The front of a robot's shell closes the end of a hood made of 2 mm aluminium sheet, and shows its loudspeakers.

- The hood is 335 mm wide and 187 mm high. Its front edge rises upright for 68 mm, then slopes back at 50° to the horizontal. Its upper corners are cut at 45°, 45.5 mm each way.
- The joint to the hood must be tight and invisible after painting.
- On the slope, measured up from the 68 mm line: two 58 mm grilles at 77 mm, 95 mm to either side; a 5 mm probe at 77 mm and a 14 mm microphone cover at 36 mm, both central. They sit on a backing panel, 284 x 112 mm, centred at 68 mm against the inside. All must be free to the front.
- Three M4 threads lie behind the foot, 8 mm up, at 0 and ±95 mm. Expect them to lie up to 0.5 mm off in any direction.
- Hand loads only. Splashes. 200 a year.

One bend gives both faces, so the front is a single 2 mm blank of 5052, the same thickness as the hood and weldable to it. Along the roof and the cut corners the sheets meet at their inner edges, and the open corner outside takes the weld. Down the sides the front is as wide as the hood and covers its edges, so the weld there must melt into the seam to outlast the grinding. All of it is ground flush before powder coating.

One opening frees everything on the backing panel. It is a slot 266 mm wide and 76 mm high, with a chin that drops to 22 mm for the microphone. The slot leaves 9 mm round each grille. The backing panel overlaps the opening by 9 mm or more, which gives room to weld it on.

The foot has slots of 7.5 x 5.5 mm. An M4 screw can move 1.75 mm sideways and 0.75 mm up or down in them, enough for the scatter. The laser cuts outline, opening and slots together.

The part in FreeCAD (millimetres):

```python
"""Shell front. The origin is in the middle of the whole shell, level with its foot and 260 behind the front's upright face; z points up."""

import math
import FreeCAD as App
import Part
from FreeCAD import Vector

SHEET = 2
SHELL_W = 335
SHELL_L = 520
SHELL_H = 187
SHOULDER = 45.5
SLOPE = 50
FRONT_KNEE = 68
SHELL_SCREW_H = 8
SHELL_SCREW_X = (-95, 0, 95)
SHELL_SLOT = (7.5, 5.5)
GRILLE_X = 95
GRILLE_UP = 77
MASK_R = 38
MASK_CHIN = 22
MASK_CHIN_W = (46, 20)

SLANT = math.radians(SLOPE)


def slope(knee):
    """The sloping face of a shell end: y runs up it from the knee."""
    return App.Placement(Vector(0, -SHELL_L / 2, knee), App.Rotation(Vector(1, 0, 0), SLOPE))


def line(a, b):
    return Part.LineSegment(a, b).toShape()


def arc(a, b, c):
    return Part.Arc(a, b, c).toShape()


def rounded(points, radius):
    """The edges of an open line through the points, with its inner corners rounded."""
    edges, start = [], points[0]
    for a, p, b in zip(points, points[1:], points[2:]):
        u, v = (a - p).normalize(), (b - p).normalize()
        half = u.getAngle(v) / 2
        reach = radius / math.tan(half)
        middle = p + (u + v).normalize() * (radius / math.sin(half) - radius)
        edges += [line(start, p + u * reach), arc(p + u * reach, middle, p + v * reach)]
        start = p + v * reach
    return edges + [line(start, points[-1])]


def folded(near, t):
    """The section of a sheet t thick behind the line down the slope and the upright face, bent at an inside radius of t."""
    tip, knee, foot = near
    far = [
        tip + Vector(0, t * math.sin(SLANT), -t * math.cos(SLANT)),
        knee + Vector(0, t, -t * math.tan((math.pi / 2 - SLANT) / 2)),
        foot + Vector(0, t, 0),
    ]
    edges = rounded(near, 2 * t) + [line(near[-1], far[-1])]
    edges += rounded(far[::-1], t) + [line(far[0], near[0])]
    return Part.Face(Part.Wire(edges))


def slot(x, length, width, depth):
    """A cutter for a screw slot in the upright face."""
    y, z = -SHELL_L / 2, SHELL_SCREW_H
    r, c = width / 2, (length - width) / 2
    edges = [
        line(Vector(x - c, y, z - r), Vector(x + c, y, z - r)),
        arc(Vector(x + c, y, z - r), Vector(x + c + r, y, z), Vector(x + c, y, z + r)),
        line(Vector(x + c, y, z + r), Vector(x - c, y, z + r)),
        arc(Vector(x - c, y, z + r), Vector(x - c - r, y, z), Vector(x - c, y, z - r)),
    ]
    return Part.Face(Part.Wire(edges)).extrude(Vector(0, depth, 0))


MITRE = SHEET * math.tan(math.pi / 8)
ROOF_INSIDE, EAVE_INSIDE = SHELL_H - SHEET, SHELL_H - SHOULDER - MITRE


def shell_end(knee):
    """A shell end with its shoulders cut off, facing -y."""
    def up(h):
        return (h - knee + SHEET * math.cos(SLANT)) / math.sin(SLANT)

    half, top, eave = SHELL_W / 2, up(ROOF_INSIDE), max(up(EAVE_INSIDE - SHEET), 4)
    section = folded([
        Vector(-half, top * math.cos(SLANT) - SHELL_L / 2, knee + top * math.sin(SLANT)),
        Vector(-half, -SHELL_L / 2, knee),
        Vector(-half, -SHELL_L / 2, 0),
    ], SHEET)
    end = section.extrude(Vector(SHELL_W, 0, 0))

    cutters = []
    for way in (-1, 1):
        corner = Part.makePolygon([
            Vector(way * half, eave, -SHEET),
            Vector(way * half, top, -SHEET),
            Vector(way * (half - SHOULDER - MITRE), top, -SHEET),
            Vector(way * half, eave, -SHEET),
        ])
        shoulder = Part.Face(corner).extrude(Vector(0, 0, 2 * SHEET))
        cutters.append(shoulder.transformed(slope(knee).toMatrix()))
    cutters += [slot(x, *SHELL_SLOT, SHEET) for x in SHELL_SCREW_X]
    for cutter in cutters:
        end = end.cut(cutter)
    return end


wide, narrow = MASK_CHIN_W
cheek = GRILLE_UP - MASK_R
brow = GRILLE_UP + MASK_R

mask = rounded([
    Vector(-GRILLE_X, cheek, 0),
    Vector(-wide, cheek, 0),
    Vector(-narrow, MASK_CHIN, 0),
    Vector(narrow, MASK_CHIN, 0),
    Vector(wide, cheek, 0),
    Vector(GRILLE_X, cheek, 0),
], 25)
mask += [
    arc(Vector(GRILLE_X, cheek, 0), Vector(GRILLE_X + MASK_R, GRILLE_UP, 0), Vector(GRILLE_X, brow, 0)),
    line(Vector(GRILLE_X, brow, 0), Vector(-GRILLE_X, brow, 0)),
    arc(Vector(-GRILLE_X, brow, 0), Vector(-GRILLE_X - MASK_R, GRILLE_UP, 0), Vector(-GRILLE_X, cheek, 0)),
]
opening = Part.Face(Part.Wire(mask)).extrude(Vector(0, 0, -SHEET))
front = shell_end(FRONT_KNEE).cut(opening.transformed(slope(FRONT_KNEE).toMatrix()))

result = front
Part.show(result)
```
